The front wheel of a small plywood car swivels on an upright pin, pushed in from above. Datum: the top of the upper seat; depths run down.

- Fixed seats: plywood from 0 to 2.5 and from 10 to 12.5, each with a 1.9 mm hole.
- Two collars, bore 1.9 mm, fill 12.5 to 21.5.
- The swivelling fork has plates at 21.5 to 24 and 41 to 43.5, with 2.2 mm holes. It must turn freely.
- A last collar, from 43.75 to 48.25, keeps the fork on.
- Load: the wheel pushes up with 15.4 N, 21 mm to one side of the pin. The collars take the upward thrust.
- Room above the datum: 10.5 mm wide, between two braces.
- 20,000 a year; damp rooms possible.

Bending decides this part. The wheel puts 15.4 × 21 = 320 N mm into the pin between fork and deck. In a plain 2 mm diameter that is 410 MPa, so it is C45 steel, ordered as hard-drawn wire that yields at 500 MPa or more. The knurl's grooves raise the stress, so the pin needs a bending test. The holes of the fork and seats fix the diameter, so strength has to come from the wire. Nickel plating keeps rust off.

It is 48 mm long under the head, which ends 0.25 mm inside the last collar, so no steel sticks out underneath.

A head, 3.8 mm across and 1.2 high, stops the pin at the upper seat and gives a narrow tool something to press on; a thumb doesn't fit between the braces. Cold heading forms it from the wire without cutting. Chamfers of 0.3 mm ease the point through five tight holes.

Knurls are rolled only from 28 mm above the point upward. They grip the seats, and the fork turns on smooth wire below them.

The part in FreeCAD (millimetres):

```python
"""Pivot pin. z = 0 is its point and z runs up; the brief's datum, the top of the upper seat, is at z = 48."""

import FreeCAD as App
import Part
from FreeCAD import Vector

SHAFT = 2
SHAFT_CHAMFER = 0.3
PIN_L, PIN_HEAD_D, PIN_HEAD_H = 48, 3.8, 1.2  # the swivel's pivot


def shaft(length):
    # Its rolled knurls are drawn smooth
    wire = Part.makeCylinder(SHAFT / 2, length)
    point = [e for e in wire.Edges if isinstance(e.Curve, Part.Circle) and e.CenterOfMass.z < length / 2]
    return wire.makeChamfer(SHAFT_CHAMFER, point)


head = Part.makeCylinder(PIN_HEAD_D / 2, PIN_HEAD_H, Vector(0, 0, PIN_L))
head = head.makeChamfer(SHAFT_CHAMFER, [e for e in head.Edges if isinstance(e.Curve, Part.Circle)])

pin = shaft(PIN_L).fuse(head).removeSplitter()

result = pin
Part.show(result)
```
